In a track tensioner, a stack of disc springs pushes a fork that carries the idler wheel. This part joins the fork's two arms and takes the spring's push. All heights are from the spring's axis.

- Spring: 71 mm outside, bearing on its rim, up to 18.5 kN.
- Through it runs a guide sleeve of 35 mm, on which this part slides 12 mm.
- On the far side a 44 mm washer holds the part against the preload of 13.1 kN.
- The arms' inner faces are 88 apart; the arms reach from 1 to 37 above the axis, and their upper and lower edges slide on guides.
- A track roller turns just below. Its two treads top out 9 below the axis and leave a 70 mm gap between them, 75 at the top. The part passes over it.
- Greasy, with grit. Make 300 a year.

The roller below rules out a plain rectangle as deep as the spring. The yoke is therefore a 71 mm round, which backs the spring's whole rim and dips between the treads with about 3 mm to spare. Two ears, from 3 to 36 above the axis, reach out to the arms. They stay inside the arms' edges, so welds and yoke keep off the guides.

It is laser-cut from 15 mm S355, welded to the arms and zinc-plated with them. The 35.6 hole slides on the sleeve with 0.3 all round. It leaves the washer a ring of 525 mm², so the preload presses with 25 MPa.

In bending, each arm takes 9.25 kN, about 21 from the middle of the spring's half rim. With 36 x 15 of section left beside the hole, that gives about 150 MPa. The round's lower half is bent harder, as it hangs from the ears: its 9.25 kN act about 26 below their lower edge, again on 36 x 15 beside the hole. That gives about 180 MPa, half the yield of S355.

The model, in build123d:

```python
"""Fork yoke."""

from build123d import *

FRAME_TOP = 216
FRAME_LID_T = 5
TENSION_Z = 173
SPRING_D = 71
YOKE_HOLE_D = 35.6
YOKE_T = 15
RAIL_TOP = 174
FORK_GAP = 88
FORK_PLAY = 1
CUT = Mode.SUBTRACT
FORK_LOW, FORK_HIGH = RAIL_TOP, FRAME_TOP - FRAME_LID_T - FORK_PLAY
width = FORK_GAP
hole = YOKE_HOLE_D
t = YOKE_T

low, high = FORK_LOW + 2 - TENSION_Z, FORK_HIGH - 1 - TENSION_Z
with BuildPart() as plate:
    with BuildSketch():
        with Locations((0, (low + high) / 2)):
            Rectangle(width, high - low)
        Circle(SPRING_D / 2)
        Circle(hole / 2, mode=CUT)
    extrude(amount=t)

result = plate.part
```
